A mobile robot carries two slide-on tool batteries, each in a dock on its aluminium base plate. That makes 12 docks a year. Packs are changed by hand at half-time, in a hurry.

Datum: the middle of the seated pack's shoe, on the dock's centre line; x points to the open side.
- The shoe is 78 mm long. Its flange is 60 mm wide and 4 thick; above it a neck 52 mm wide rises to the pack's body, 7.5 mm above the shoe's underside.
- A bought contact block, 12 x 52 mm, sits at x = -50. It must stand level with the shoe. Its blades enter the pack from 4.5 mm above that level.
- The base plate has M4 threads at (25, ±46) and (-50, ±21); the block's own screws use the second pair.

The pack weighs 1.75 kg and may see 10 g sideways, with its centre about 45 mm up. A pad on the robot's side panel keeps it pushed in.

Undercut rails in a run of 12 suit powder printing: PA12 slides well and needs no mould. The dock is a 5 mm floor with two hooked rails, 78.6 mm long. Flange, neck and height all get 0.4 mm of play, so a pack goes in without fuss.

The sideways load is 1.75 x 98 = 172 N. At 45 mm height it lifts one edge of the 60 mm flange with about 130 N. The lip is 2.7 mm thick and reaches in 4 mm, so it sees 130 x 4/(78.6 x 2.7²/6) = 5.4 MPa.

A 4 mm high stop at the closed end takes the push of the pad and protects the contacts; the blades pass just above it. The floor runs on under the contact block, which keeps block and shoe level. It widens to 104 mm at the open end, so that two screws stand outside the rails. The block's own screws hold the other end.

The model, in build123d:

```python
"""Battery dock. x and y count from the middle of the seated shoe, z from the dock's underside; the shoe rests at z = 5."""

from build123d import *

CLEAR = {2: 2.4, 3: 3.4, 4: 4.5, 5: 5.5, 6: 6.6}
SHOE_L = 78
SHOE_W = 60
DOCK_T = 5
DOCK_END = SHOE_L / 2 + 0.3
DOCK_SCREWS, CONTACT_SCREWS = [(25, 46), (25, -46)], [(-50, 21), (-50, -21)]


def both_sides(half):
    """An outline that is symmetric about the x axis, from its right half."""
    return [*half, *((x, -y) for x, y in reversed(half))]


def above(points, z):
    """Places on a face that looks up."""
    return [Pos(x, y, z) for x, y in points]


SIDES = (1, -1)
STANDING, HANGING = (Align.CENTER, Align.CENTER, Align.MIN), (Align.CENTER, Align.CENTER, Align.MAX)


def outline(points, plane=Plane.XY, radius=0):
    with BuildSketch(plane) as sketch:
        Polygon(*points, align=None)
        if radius:
            fillet(sketch.vertices(), radius)
    return sketch.sketch


def block(size, *places, mode=Mode.ADD):
    with Locations(*places or [Pos()]):
        Box(*size, align=STANDING, mode=mode)


def drilled(places, d, depth):
    with Locations(*places):
        Cylinder(d / 2, depth, align=HANGING, mode=Mode.SUBTRACT)


half = SHOE_W / 2
with BuildPart() as dock:
    extrude(outline(both_sides([(-SHOE_L / 2 - 18, half + 10), (10, half + 10), (16, half + 22), (DOCK_END, half + 22)]), radius=3), DOCK_T)
    for s in SIDES:
        rail = [(s * y, DOCK_T + z) for y, z in ((half + 0.4, 0), (half + 10, 0), (half + 10, 7.1), (half - 3.6, 7.1), (half - 3.6, 4.4), (half + 0.4, 4.4))]
        extrude(outline(rail, Plane.YZ), DOCK_END, both=True)
    block((4, SHOE_W + 20, 4), Pos(-DOCK_END - 2, 0, DOCK_T))  # end stop
    drilled(above(DOCK_SCREWS + CONTACT_SCREWS, DOCK_T), CLEAR[4], DOCK_T)

result = dock.part
```
